Two earthed plates, one on each side, form the outside of a capacitance cell for grain and also hang it from a scale. Positions are from the cell's centre, rearwards and up. The grain space is 70 mm long and 96 mm high. Four M3 pillars fix the plate at 45.5 mm to front and rear, 16 mm down and 28 mm up, and earth it for the machine's life. A 4 mm hinge pin passes 45.5 mm back, 28 mm down; a 3 mm lead, in a rubber grommet for a 5 mm hole in 2 mm plate, 45.5 mm back, 3 mm down; a spring post sits 20 mm back, 41 mm up. The scale's block, 25 x 16 mm, is centred 92 mm back and 86 mm up, with an M4 thread and 3 mm dowels 9 mm to each side. A wall 75 mm back has a slot there, 8 x 22 mm. Emptying presses down with up to 22 N, 5.5 mm back. Dusty; 4,000 a year.

One flat plate does both jobs: it covers the grain space but for its lowest 1.5 mm, and an arm 16 mm wide rises behind it through the wall's slot to the scale. Without bends, the same piece serves left and right, and no bend of its own adds error to the cell's height.

Aluminium 5052, 2 mm thick, keeps the weighed mass low. With all 22 N on one plate, the arm bends at the first dowel with 22 x 77.5 = 1,700 N mm; over 2 x 16²/6 = 85 mm³ that is 20 MPa. In the slot the plate has 3 mm free all round, so the scale never touches the wall.

The outline is laser cut. Dowel holes are reamed to 3.02 mm, because they set the cell level. A slit from the edge lets the finished lead be laid into its hole. Electroless nickel keeps the contact at the pillars from oxidising.

CAD program (CadQuery, mm):

```python
"""Outer electrode. A grounded plate. Its arm rises behind the cell and reaches through the wall there to the scale.

It lies flat: from the cell's centre, x points rearwards and y up. CELL_Z and BLOCK_Z are heights above the bench."""

import cadquery as cq

THIN = 2.5
PLATE_T = 2
M3_HOLE = 3.4
M4_HOLE = 4.5
M3_CLINCH = 4.2
DUCT_BACK = 75
PIN_HOLE = 4.2
CELL_Z = 250
CELL_H = 96
CELL_L = 70
GABLE = 55
TIE_Y = 45.5
HINGE_Z = -28
TIES = [(y, z) for y in (-TIE_Y, TIE_Y) for z in (-16, 28)]
CELL_PLUG = (TIE_Y, -3)
LEAD_HOLE = 5
BLOCK = (25, 16)
BLOCK_Y = 92
BLOCK_Z = 336
DOWEL_HOLE = 3.02
DOWEL_PITCH = 18
TOP_POST = (20, 41)

rim, eave, level = CELL_H / 2, CELL_L / 2 + THIN, BLOCK_Z - CELL_Z
high, low, end, elbow = level + BLOCK[1] / 2, level - BLOCK[1] / 2, BLOCK_Y + BLOCK[0] / 2 + 2, DUCT_BACK - 4
outline = [
    (-eave, 1.5 - rim), (eave, 1.5 - rim), (GABLE, GABLE - eave - rim), (GABLE, rim - 18), (elbow, low), (end, low), (end, high), (elbow - 12, high),
    (eave + 5, rim - 5), (eave, rim), (-eave, rim), (-GABLE, rim + eave - GABLE), (-GABLE, GABLE - eave - rim),
]
plate = cq.Workplane("XY").polyline(outline).close().extrude(PLATE_T).edges("|Z").fillet(2)

for d, places in ((M3_HOLE, TIES), (PIN_HOLE, [(TIE_Y, HINGE_Z)]), (LEAD_HOLE, [CELL_PLUG]), (M3_CLINCH, [TOP_POST]), (M4_HOLE, [(BLOCK_Y, level)]),
                  (DOWEL_HOLE, [(BLOCK_Y + s * DOWEL_PITCH / 2, level) for s in (-1, 1)])):
    plate = plate.faces(">Z").workplane(origin=(0, 0, 0)).pushPoints(places).hole(d)

# the finished lead is laid in through this slit
slit = cq.Workplane("XY").box(GABLE, 3.2, PLATE_T, centered=(False, True, False)).translate((*CELL_PLUG, 0))

result = plate.cut(slit)
```
